Four syringes lie side by side on a desk unit, and pupils push them with the thumb. This part is the floor that carries their walls.

- Datum: the middle of the floor; x points to the nozzles, y along the row. All walls are 3 mm thick.
- Wall taking the push, at x = -24.15: four tabs 26 mm long, at y = ±24 and ±72.
- Wall taking the pull, at x = -28.85: three 16 mm tabs, at y = 0 and ±48.
- Nozzle wall, at x = 29: the same three tabs. It must hold without glue and lift out.
- Two ribs along x, at y = ±24: 20 mm tabs centred at x = 2.4.
- The walls are 174 mm long. The plungers reach x = -83, and the whole unit must fit 150 x 250 mm.
- Push: 50 N, 25.5 mm above the floor's top. Some schools screw the unit down.
- 3,000 a year, indoors.

The floor has twelve tab slots with sharp corners, which a router would leave round. A laser cuts them all from 3 mm MDF in one pass.

Glued tabs get slots 0.2 mm longer than themselves. The nozzle wall's slots are 15.9 mm for its 16 mm tabs, so it presses in dry and pulls out again.

The push and pull walls stand so close that only 1.5 mm of wood lies between their lines of slots. Their tabs are staggered, so no slot lies beside another along the row.

The floor is 95 x 200 mm. That leaves about 17 mm outside the walls at front and back, and with the plungers out the unit takes 130 x 200 mm. Four 4 mm corner holes take screws, for a 50 N push would slide or tip a loose unit.

The part in build123d (millimetres):

```python
"""Console base."""

from build123d import *

T = 3
FIT = 0.2  # slot over tab
SLOT = T + FIT
SNUG = 0.1  # tab over slot, where a piece is pushed in dry so that it comes out again
CORNER_R, CORNER_HOLE_D = 6, 4
FLANGE_T = 1.5
CONSOLE_L, CONSOLE_W, CONSOLE_INSET = 200, 95, 9
WALL_TAB, BACK_TAB = 26, 16  # under each syringe; between them on the plunger and nozzle walls
NOZZLE_WALL_X = 29
FLANGE_X = -26.5
FLANGE_GAP = FLANGE_T + FIT
CONTROL_PITCH = 48
RIB_TAB = 20
CONTROL_Y = [(k - 1.5) * CONTROL_PITCH for k in range(4)]
BACK_TAB_Y = [(k - 1) * CONTROL_PITCH for k in range(3)]
PLUNGER_WALL, FLANGE_WALL = (Pos(FLANGE_X + side * (FLANGE_GAP + T) / 2, 0) * Rot(0, 0, 90) for side in (-1, 1))
NOZZLE_WALL = Pos(NOZZLE_WALL_X, 0) * Rot(0, 0, 90)
RIB_L = NOZZLE_WALL_X - FLANGE_X - FLANGE_GAP / 2 - 1.5 * T - FIT
RIBS = [Pos(NOZZLE_WALL_X - (T + FIT + RIB_L) / 2, y) for y in CONTROL_Y[1:3]]

with BuildPart() as base:
    with BuildSketch():
        RectangleRounded(CONSOLE_W, CONSOLE_L, CORNER_R)
        with GridLocations(CONSOLE_W - 2 * CONSOLE_INSET, CONSOLE_L - 2 * CONSOLE_INSET, 2, 2):
            Circle(CORNER_HOLE_D / 2, mode=Mode.SUBTRACT)
        for place, row, length in ((PLUNGER_WALL, BACK_TAB_Y, BACK_TAB + FIT), (FLANGE_WALL, CONTROL_Y, WALL_TAB + FIT), (NOZZLE_WALL, BACK_TAB_Y, BACK_TAB - SNUG)):
            with Locations(*[place * Pos(x, 0) for x in row]):
                Rectangle(length, SLOT, mode=Mode.SUBTRACT)
        with Locations(*RIBS):
            Rectangle(RIB_TAB + FIT, SLOT, mode=Mode.SUBTRACT)
    extrude(amount=T)

result = base.part
```
